- Joins a pool cleaner to its hose and turns with the hose, so that the hose doesn't wind up.
- Datum: the top of a fixed sealing washer, 37 x 47 mm, on which the pipe turns. Suction presses it down with up to 100 N.
- Above it a nut leaves a pocket 48.5 mm across, with a shoulder at height 5.5. A thrust washer lies under the shoulder, 2 mm thick at its bore and 2.2 mm at its rim, as its underside slopes down outward by 3 degrees. The nut's bore then narrows from 41.4 to 40.5 mm at height 44.
- A fixed inner pipe, 29 mm outside, stands inside up to height 239.5. It has centring pips of 31.7 mm at 226 to 231. At least 120 mm² must stay open between the pipes.
- Hose cuff: soft, 38 mm bore, 30 mm deep, pushed on by hand.
- Pull along the hose: 60 N.
- Chlorine and full sun. 50,000 a year.

The pipe is 40 mm outside, which runs freely in the nut, and 242.5 mm long, so that it covers the inner pipe's end. UV-stabilised ABS suits the sun, and it is injection moulded round one long core that leaves at the flange.

The core's draft narrows the bore from 36.6 to 31.9 mm. At the pips it is 32.2 mm, which gives them 0.25 mm a side, and about 140 mm² stays open there.

At the foot a flange, 48 mm across and 3 mm thick at its root, turns between the washers with 0.5 mm of end play. Its top slopes by 3 degrees, as the thrust washer does. At 60 N its root shears at 60/(π x 40 x 3) = 0.16 MPa.

The last 70 mm taper by 1 degree a side to 37.5 mm. The cuff starts easily and tightens to 38.6 mm at its mouth. Four barbs, 0.4 mm high, bite into it; their hold at 60 N is to be tested.

The part in CadQuery (millimetres):

```python
"""Outer pipe. Turns with the hose. Its flange runs in the nut, between the seal washer and the thrust washer.
Sizes in _AT are stations along the cleaner; the top of the seal washer, height 0 of the solid, is at station 277.5."""

import math
import cadquery as cq

CORE_DRAFT = 0.55           # on long cores
FLANK = 3                   # on faces that side slides form
SNUG = 0.1                  # a side, on locating fits
END_PLAY = 0.5              # along an axis, where several pieces' tolerances add up
LEAD_IN = 0.6
SINK = 1                    # how far a feature reaches into the wall that it stands on
PIPE_D, PIPE_WALL, PIPE_END_AT = 40, 1.7, 520
TAPER_AT, PIPE_TIP_D = 450, 37.5                            # 1 degree a side: 38.6 at the mouth of a 38 mm (1 1/2 inch) pool hose's cuff
SERRATIONS, SERRATION_AT, SERRATION_L, SERRATION_H = 4, 494, 4, 0.4     # barbs of 39.2 to 38.7, which bite into the cuff
SWIVEL_R, SWIVEL_T, WASHER_T = 24, 3, 2                     # flange and thrust washer
THRUST_AT = 283
WASHER_AT = THRUST_AT - END_PLAY - WASHER_T
PIPE_AT = WASHER_AT - SWIVEL_T
PIPE_L = PIPE_END_AT - PIPE_AT


def lean(length, angle):
    return length * math.tan(math.radians(angle))


def pipe_radius(at):
    return (PIPE_D - (PIPE_D - PIPE_TIP_D) * max(at - TAPER_AT, 0) / (PIPE_END_AT - TAPER_AT)) / 2


def pipe_bore(at):
    return PIPE_D / 2 - PIPE_WALL - lean(at - PIPE_AT, CORE_DRAFT)


PIPE_BORE = [(pipe_bore(PIPE_AT) + LEAD_IN, 0), (pipe_bore(PIPE_AT + PIPE_WALL), PIPE_WALL), (pipe_bore(PIPE_END_AT), PIPE_L)]

r = PIPE_D / 2
tooth = [(0, 0), (SERRATION_H, SNUG), (0, SERRATION_L)]
stations = [(rise, SERRATION_AT + k * (SERRATION_L + SINK) + along) for k in range(SERRATIONS) for rise, along in tooth]
teeth = [(pipe_radius(at) + rise, at - PIPE_AT) for rise, at in stations]
pipe = (
    cq.Workplane("XZ")
    .polyline([*PIPE_BORE[::-1], (SWIVEL_R, 0), (SWIVEL_R, SWIVEL_T - lean(SWIVEL_R - r, FLANK)), (r, SWIVEL_T), (r, TAPER_AT - PIPE_AT),
               *teeth, (pipe_radius(PIPE_END_AT - LEAD_IN), PIPE_L - LEAD_IN), (PIPE_TIP_D / 2 - LEAD_IN, PIPE_L)])
    .close()
    .revolve(360, (0, 0, 0), (0, 1, 0))
)

result = pipe
```
